Two lockers in a delivery robot stand above a 4 mm aluminium deck, and they need something to stand on. Their floors are 2 mm aluminium sheet, 25 mm above the deck's top. Along the robot, measured from midway between the axles, the rear locker runs from -324 to -77 mm and the front one from 13 to 260 mm. One support goes 150 mm to each side of the centreline, under both lockers, so we need 80 a year. The deck has M5 clearance holes on those lines at -280, -30 and 220 mm, and the screws come from below. Together the lockers carry 30 kg of goods over kerbs of 20 mm. The two lockers should go into the robot as one unit, and no screw may come up through their floors.

The height is given, 25 mm from deck to locker floor, so a plain bar does the job. I saw it from 12 × 25 mm flat bar of 6061-T6, stood on edge, which welds to the lockers' aluminium floors.

At 560 mm long it runs from -310 to 250 mm. That supports each locker over nearly its whole width and ties the two together across the 90 mm gap, so they are lifted in as one piece. The load is small: 30 kg is about 300 N over two bars.

Three M5 holes are tapped from below, 17 mm deep. They leave 8 mm of metal above them, so neither screw nor water reaches the locker floor. An M5 × 16 screw through the 4 mm deck has 12 mm in the bar. The 12 mm width leaves 3.5 mm on each side of the thread.

The model, in CadQuery:

```python
"""Bearer."""

import cadquery as cq

DECK_Z = 452
DECK_T = 4
FLOOR_Z = DECK_Z + DECK_T
DOOR_H = 490
DOOR_Z = 459
DOOR_MID = DOOR_Z + DOOR_H / 2
LOCKER_MARGIN = 22
BEARER_W = 12
BEARER_SCREWS = (-280, -30, 220)
LOCKER_H = DOOR_H - 2 * LOCKER_MARGIN

BEARER_H, BEARER_SPAN, BEARER_TAP = DOOR_MID - LOCKER_H / 2 - FLOOR_Z, (-310, 250), 17

screw_holes = (
    cq.Workplane("XY")
    .pushPoints([(0, y) for y in BEARER_SCREWS])
    .circle(5 / 2)
    .extrude(BEARER_TAP)
)

result = (
    cq.Workplane("XY", origin=(0, BEARER_SPAN[0], 0))
    .box(BEARER_W, BEARER_SPAN[1] - BEARER_SPAN[0], BEARER_H, centered=(True, False, False))
    .cut(screw_holes)
)
```
